- Wanted: 60 a year of the upright plate on which a welding torch's lift runs.
- Datum: head carriage centre on the front face; distances down and to the right are positive.
- Behind: a carriage with M6 threads at -144 and -4 down, -25 and 55 across, and 6 mm dowels at 15 across on both lines. The plate's left edge trips the home switch of that carriage's slide.
- In front: two 15 mm rails at ±70 across, from -295 to 105 down, M4 every 60. The head carriage runs close over the plate between them. Two overtravel switches, at -270 down, -43 across and at 100 down, 43 across, each on two M3 screws 23 apart. Their leads and the motor's pass through the plate to the junction box.
- Drive housing from -242, M5 at -220 and -184 down, ±25 across, with 6 mm dowels at -230 and -184 on the centre line; end walls centred at -399 and 131, M5 at ±52 across. A cover, 190 wide inside, wraps the plate.
- On the edges and back: home-switch bracket, cover screw, junction box, torch-lead clamp.
- Load: 12 kg, centred up to 205 in front when the torch swings forward.
- Dust and some spatter.

The plate rides on another slide, so weight counts, and the load is small: 12 × 9.81 × 0.205 = 24 N m. On a section 190 wide and 15 thick, less its screw holes, that is under 5 MPa.

What sets the 15 mm is the fixing to the carriage behind. Those M6 screws go in from the front, under the path of the head carriage. Their 6 mm heads are sunk 7 deep, and 8 of metal stays beneath. The edge also has room for M4 threads.

It is milled from 6061 plate, 548 × 190, with both rail seats cut 2 deep in one set-up. The dowel holes for the carriage are a slip fit at 6.02, so the plate drops onto the carriage's pins. The two for the drive housing are 5.98, and hold their pins by a press fit. Housing and walls are screwed from behind, through sunk holes, and the edge threads are tapped in a jig.

The model, in CadQuery:

```python
"""Lift base, lying on its back. From the brief's datum x runs down the machine, y to the right and z out of the front face.
In the plate's features UP is thus its front, DOWN its back, BACK its right edge and FRONT its left."""

import cadquery as cq

RIGHT, BACK, FRONT, UP, DOWN = (1, 0, 0), (0, 1, 0), (0, -1, 0), (0, 0, 1), (0, 0, -1)
PITCH = {3: 0.5, 4: 0.7}
TAP_DRILL = {3: 2.5, 4: 3.3}
CLEAR = {5: 5.5, 6: 6.6}
SINK_D = {5: 10, 6: 11}
DOWEL_TIGHT = 5.98
DOWEL_SLIP = 6.02
SLIDE_W = 190
GAUGE = 70
RAIL_W = 15
RAIL_PITCH = 60
RAIL_END = 20
RAIL_SEAT = 2
RAIL_SEAT_W = RAIL_W + 0.1
CARRIAGE_L = 150
RIB_INNER = 40
NUT_HOUSING_L = 32
NUT_X = (CARRIAGE_L - NUT_HOUSING_L) / 2
DRIVE_L = 70
CAP_T = 5
BUFFER_T = 10
END_T = 12
END_INSET = 3
END_SCREW_Y = 52
BASE_GRIP = 8
EDGE_SCREW_Z = -7
LIMIT_Y = 43
LIMIT_PITCH = 23
LEAD_HOLE_D = 17
LIMIT_LEAD = 5
JUNCTION_X = 14
BRACKET_PITCH = 50
BEAM_Z, HEAD_Z = 1371, 1297
CARRIAGE_SHIFT = 15  # the plate overhangs the carriage behind it to the left, so that its edge trips that slide's home switch 13 before the overtravel switch
LIFT_BASE_T = 15
RIB_GRIP = 8
LEAD_CLAMP_AT = (-363, -60)
LEAD_CLAMP_SCREWS = [(0, -14), (0, 14)]

# Z axis
TRAVEL = (-200, 30)
BASE = (-408, 140)
END_X = 125
RAIL_X = -295
RAIL_L = 400
HOME_X = -214
MOTOR_X = TRAVEL[0] + NUT_X - NUT_HOUSING_L / 2 - BUFFER_T - CAP_T - DRIVE_L
BASE_L = BASE[1] - BASE[0]

rail_holes = [RAIL_END + RAIL_PITCH * k for k in range((RAIL_L - 2 * RAIL_END) // RAIL_PITCH + 1)]
rail_screws = [(RAIL_X + x, y) for y in (-GAUGE, GAUGE) for x in rail_holes]

# Middles of the far wall and of the wall at the motor end
wall_xs = [END_X + END_T / 2, BASE[0] + END_INSET + END_T / 2]

DRIVE_SCREWS, DRIVE_DOWELS = [(x, y) for x in (22, 58) for y in (-25, 25)], [(12, 0), (58, 0)]
base_screws = [(MOTOR_X + x, y) for x, y in DRIVE_SCREWS] + [(x, y) for x in wall_xs for y in (-END_SCREW_Y, END_SCREW_Y)]

reach = CARRIAGE_L / 2 - LIMIT_LEAD
limit_switches = [(TRAVEL[0] - reach, -LIMIT_Y), (TRAVEL[1] + reach, LIMIT_Y)]
limit_screws = [(x + dx, y) for x, y in limit_switches for dx in (-LIMIT_PITCH / 2, LIMIT_PITCH / 2)]

JUNCTION_SCREWS = [(-37, 52), (37, 52)]
LIFT_SCREWS = [(HEAD_Z - BEAM_Z + y, CARRIAGE_SHIFT + x) for x in (-RIB_INNER, RIB_INNER) for y in (-GAUGE, GAUGE)]
LIFT_DOWELS = [(HEAD_Z - BEAM_Z + y, CARRIAGE_SHIFT) for y in (-GAUGE, GAUGE)]


def facing(way, origin):
    """A workplane at this point, with its z along way."""
    return cq.Workplane(cq.Plane(origin, RIGHT, way))


def tapped(body, place, points, d, depth):
    """Blind threads, drilled three pitches deeper."""
    body = body.copyWorkplane(place).pushPoints(points).hole(d, depth)
    return body.copyWorkplane(place).pushPoints(points).hole(TAP_DRILL[d], depth + 3 * PITCH[d])


front = facing(UP, (0, 0, 0))
back = facing(DOWN, (0, 0, -LIFT_BASE_T))  # its y runs to the left

# Plate with its rail seats
body = cq.Workplane(origin=(BASE[0], -SLIDE_W / 2, -LIFT_BASE_T)).box(BASE_L, SLIDE_W, LIFT_BASE_T, centered=False)
seats = (
    cq.Workplane("XY")
    .pushPoints([(sum(BASE) / 2, y) for y in (-GAUGE, GAUGE)])
    .rect(BASE_L, RAIL_SEAT_W)
    .extrude(-RAIL_SEAT)
)
body = body.cut(seats)

# Rails and limit switches
body = tapped(body, facing(UP, (0, 0, -RAIL_SEAT)), rail_screws, 4, 8)
body = tapped(body, front, limit_screws, 3, 8)

# Drive dowels and lead holes
body = (
    body.copyWorkplane(front)
    .pushPoints([(MOTOR_X + x, y) for x, y in DRIVE_DOWELS])
    .hole(DOWEL_TIGHT)
    .copyWorkplane(front)
    .pushPoints([(MOTOR_X + JUNCTION_X, y) for y in (-LIMIT_Y, LIMIT_Y)])
    .hole(LEAD_HOLE_D)
)

# Drive and end walls, screwed from the back
body = (
    body.copyWorkplane(back)
    .pushPoints([(x, -y) for x, y in base_screws])
    .cboreHole(CLEAR[5], SINK_D[5], LIFT_BASE_T - BASE_GRIP)
)
body = tapped(body, back, [(MOTOR_X + JUNCTION_X + x, -y) for x, y in JUNCTION_SCREWS], 4, 9)

# Ribs, screwed from the front
body = (
    body.copyWorkplane(front)
    .pushPoints(LIFT_SCREWS)
    .cboreHole(CLEAR[6], SINK_D[6], LIFT_BASE_T - RIB_GRIP)
    .copyWorkplane(front)
    .pushPoints(LIFT_DOWELS)
    .hole(DOWEL_SLIP)
)

# Bracket, skirt and lead clamp
bracket = facing(BACK, (HOME_X, SLIDE_W / 2, EDGE_SCREW_Z))
skirt = facing(FRONT, (END_X - 17, -SLIDE_W / 2, EDGE_SCREW_Z))
lead_clamp = facing(DOWN, (*LEAD_CLAMP_AT, -LIFT_BASE_T))
body = tapped(body, bracket, [(-BRACKET_PITCH / 2, 0), (BRACKET_PITCH / 2, 0)], 4, 9)
body = tapped(body, skirt, [(0, 0)], 4, 9)
body = tapped(body, lead_clamp, LEAD_CLAMP_SCREWS, 4, 9)

result = body
```
